- Two of these link the belts of a hanging plotter to its pen, one each. Both belts lie in one plane and must point at the pen's axis.
- Datum: the pen's axis in the belts' plane.
- Bearing: 27 mm outside, 4 mm wide, its near face 0.5 mm from the plane. The other arm's bearing mirrors it across the plane.
- Belt holder: a socket 6.3 mm wide that reaches 6.5 mm from the plane, between 95 and 103 mm from the axis, with a 2.2 mm tapping screw at 99 mm.
- Room: below the axis, other parts begin at a radius of 19 mm. A hub 23.5 mm across stands close against the bearing's far side.
- Load: 4.6 N along the belt in use, 29 N at the motor's limit (26 N from the motor and 3 N from the counterweight on the belt's other end).
- 40 a year; one shape for both sides is preferred.

Since the arm lies wholly on one side of the belts' plane, the same piece turned over serves the other belt. It starts 0.5 mm from the plane, so the two never rub.

A ring 33 mm across holds the bearing and stays 2.5 mm inside the free radius. Its seat is 27.4 mm wide, which leaves room for glue. A lip with a 25 mm opening stops the bearing and clears the hub.

From the ring a bar 6 x 6 mm runs to 103 mm, with 6 mm fillets at its root. The belt pulls 3.5 mm off the bar's middle. At 29 N the weakest section, beside the 1.8 mm screw hole, sees 1.2 MPa of tension and 4.0 MPa of bending. That suits PETG, printed solid and flat so that the pull runs along the layers.

The part in CadQuery (millimetres):

```python
"""Arm. Z = 0 is the belts' plane; the left arm is the same piece turned over."""

import cadquery as cq

LEAD_IN = 0.3
SMALL_PILOT = 1.8
PRINTED_PLAY = 0.4
PIVOT_D = 27
PIVOT_W = 4
SHIM_T = 1
ARM_RING_D, ARM_T, ARM_W, ARM_L, ARM_LIP_D = 33, 6, 6, 103, 25
FORK_SCREW = 99


def half_section(*points):
    """Radius and height, to revolve about Z."""
    return cq.Workplane("XZ").polyline(points).close()


near, seat = SHIM_T / 2, (PIVOT_D + PRINTED_PLAY) / 2
bore = half_section((0, near), (seat + LEAD_IN, near), (seat, near + LEAD_IN), (seat, near + PIVOT_W),
                    (ARM_LIP_D / 2, near + PIVOT_W), (ARM_LIP_D / 2, near + ARM_T),
                    (0, near + ARM_T)).revolve(360, (0, 0), (0, 1))
arm = (
    cq.Workplane("XY", origin=(0, 0, near))
    .circle(ARM_RING_D / 2)
    .extrude(ARM_T)
    .moveTo(0, ARM_L / 2)
    .rect(ARM_W, ARM_L)
    .extrude(ARM_T)
    .edges("|Z")
    .edges(cq.selectors.BoxSelector((-ARM_W, 1, 0), (ARM_W, ARM_RING_D, near + ARM_T)))
    .fillet(ARM_W)
    .cut(bore)
    .moveTo(0, FORK_SCREW)
    .circle(SMALL_PILOT / 2)
    .cutThruAll()
)

result = arm
```
